Yoke and crank of a spring-driven switch both turn on one stud, which stands out from the enclosure's side wall. Distances are from the inner face of the wall's steel frame.

- Seat: frame 3 mm and wall 1.5 mm thick, lying together, with a 14.2 mm hole. Only the stud's one end is supported.
- Yoke: two cheeks bored 14 mm, 38 mm over their outsides, the nearer face at 8.5 mm.
- Crank hub: bronze, bored 14 mm, 31.2 mm long, between the cheeks.
- Room: up to the yoke, a drive pin sweeps past 22 mm from the axis.
- Load: the crank is thrown 45° and stopped on a buffer beside the stud, with an estimated 6.4 J each time.
- Yoke and crank go on last and must come off for service.
- 8,000 operations, greased. 1,500 studs a year.

This is a cantilever that takes a blow at every throw, so both the shank and its root matter. The shank is 13.9 mm, the most that runs freely in 14 mm bores. The blow is estimated to bend it with up to 240 MPa, two thirds of the yield of S355. That still has to be tested.

At the root, a 26 mm collar bears on the frame and resists tipping. It is 8.5 mm long, which sets the yoke at its distance, and stays 9 mm inside the drive pin's path. A 14 mm tail goes through frame and wall and is spun over to a 17 mm head, which clamps both sheets.

That riveting decides the steel. A harder grade such as C45 would split as the tail is spread, so the stud is turned from low-carbon S355 and zinc plated.

Near the free end a 9 mm groove takes a retaining ring, so yoke and crank can come off. The yoke keeps 0.6 mm of end play.

The part in CadQuery (millimetres):

```python
"""Crank stud."""

import cadquery as cq

WIDTH = 432
SHEET = 1.5
FRAME_T = 3
LEVER = 4
BOX_X = WIDTH / 2 - 2 * SHEET
PLAY = 0.3
HEAD_H = 1.5
CRANK_BORE = 14
HEAVY_COLLAR = 20
HEAVY_TAIL = 14
CRANK_RING = (18.5, 9, 1.1)  # DIN 6799: outside, groove, thickness
WALL_GRIP = SHEET + FRAME_T
FRAME_X = BOX_X - WALL_GRIP
LEVER_LIFT = 4
YOKE_W = 38
LEVER_X = FRAME_X - LEVER_LIFT - LEVER
YOKE_X = LEVER_X - 0.5  # the yoke's face nearer the frame


def shoulders(steps, z=0):
    """Cylinders of (diameter, length), one on the other."""
    body = cq.Workplane("XY")
    for d, length in steps:
        level = cq.Workplane("XY", origin=(0, 0, z))
        body = body.copyWorkplane(level).circle(d / 2).extrude(length)
        z += length
    return body


def pivot(carries, d, clip_ring):
    """Steps of a pin that is grooved for a DIN 6799 ring."""
    return [(d, carries + PLAY), (clip_ring[1], clip_ring[2] + 0.05), (d, 2)]


steps = [(HEAVY_COLLAR + 6, FRAME_X - YOKE_X), *pivot(YOKE_W + PLAY, CRANK_BORE - 0.1, CRANK_RING)]
grip = WALL_GRIP
tail = HEAVY_TAIL
nose = 0.5
head_h = HEAD_H

head = tail + 2 * HEAD_H
piece = shoulders(steps).faces(">Z").edges().chamfer(nose)
piece = piece.union(shoulders([(head, head_h), (tail, grip)], -grip - head_h))

result = piece
```
